Stiffen the payload deck of a drone. The deck is a 1.5 mm aluminium sheet, 200 mm wide, hung from four points at x = ±70 mm; a radar bracket at x = 114 mm bends it down with 30 N in a hard landing. One of your parts runs along each side, and left and right should be interchangeable.

Origin on the deck's top, in the middle of the part's length. M3 screws come up through the deck at x = ±80 mm to hold it. At x = ±137 mm, smaller screws pass through its underside into the end bars. Those bars close the frame at x = ±146 mm, with plugs 16 mm long that will be made to suit your part's open ends.

One side carries an aerial with a foot 13 mm high, on two M3 screws at x = -86 and -76 mm, z = 23 mm. Weight matters. Yearly: 300.

Thin sheet bends easily, so I add depth at its edges. A 20 x 30 mm box tube with a 1 mm wall has a second moment of about 12,000 mm⁴, against 56 mm⁴ for the whole 200 mm sheet. The height of 30 mm also backs the aerial's foot, which reaches 29.5 mm.

Box section in 6063 is common stock, so the rail is sawn to 292 mm and butts against the end bars. A 1 mm wall is too thin to tap. Rivet nuts in 5 mm holes therefore take the deck's screws and the aerial's. At the ends, 3.4 mm holes let the screws through into the plugs.

Both sides have the same pair of 3 mm slots, 78 mm long. They lie near mid height, where they cost little stiffness. With both sides slotted alike, one drawing serves left and right. The slots are milled, the holes drilled in a jig, and the rail is anodised.

CAD program (build123d, mm):

```python
"""Payload rail. z = 0 on the deck. Both sides are slotted, so that it serves left and right."""

from build123d import *

UP = (Align.CENTER, Align.CENTER, Align.MIN)
M3_CLEAR = 3.4
RIVET_NUT_D = 5
RAIL = (20, 30)
RAIL_L = 292
RAIL_WALL = 1
RAIL_Z = 243
RAIL_VENTS, RAIL_VENT_W = ((45, 123), (13, 20)), 3
RAIL_SCREWS = (-137, -80, 80, 137)
WHIP_AT = (-96, 266)
WHIP_SCREWS = [(WHIP_AT[0] + dx, WHIP_AT[1] - RAIL_Z) for dx in (10, 20)]

with BuildPart() as rail:
    with BuildSketch(Plane.YZ):
        with Locations((0, RAIL[1] / 2)):
            Rectangle(*RAIL)
            Rectangle(RAIL[0] - 2 * RAIL_WALL, RAIL[1] - 2 * RAIL_WALL, mode=Mode.SUBTRACT)
    extrude(amount=RAIL_L / 2, both=True)
    (start, end), heights = RAIL_VENTS
    with BuildSketch(Plane.XZ):
        with Locations(*[((start + end) / 2, z) for z in heights]):
            SlotOverall(end - start, RAIL_VENT_W)
    extrude(amount=RAIL[0], both=True, mode=Mode.SUBTRACT)
    with Locations(*[Plane.XZ * Pos(x, z) for x, z in WHIP_SCREWS]):
        Cylinder(RIVET_NUT_D / 2, RAIL[0], align=UP, mode=Mode.SUBTRACT)
    with Locations(*[(x, 0) for x in (RAIL_SCREWS[0], RAIL_SCREWS[-1])]):
        Cylinder(M3_CLEAR / 2, 2 * RAIL_WALL + 1, mode=Mode.SUBTRACT)
    with Locations(*[(x, 0) for x in RAIL_SCREWS[1:-1]]):
        Cylinder(RIVET_NUT_D / 2, 2 * RAIL_WALL + 1, mode=Mode.SUBTRACT)

result = rail.part
```
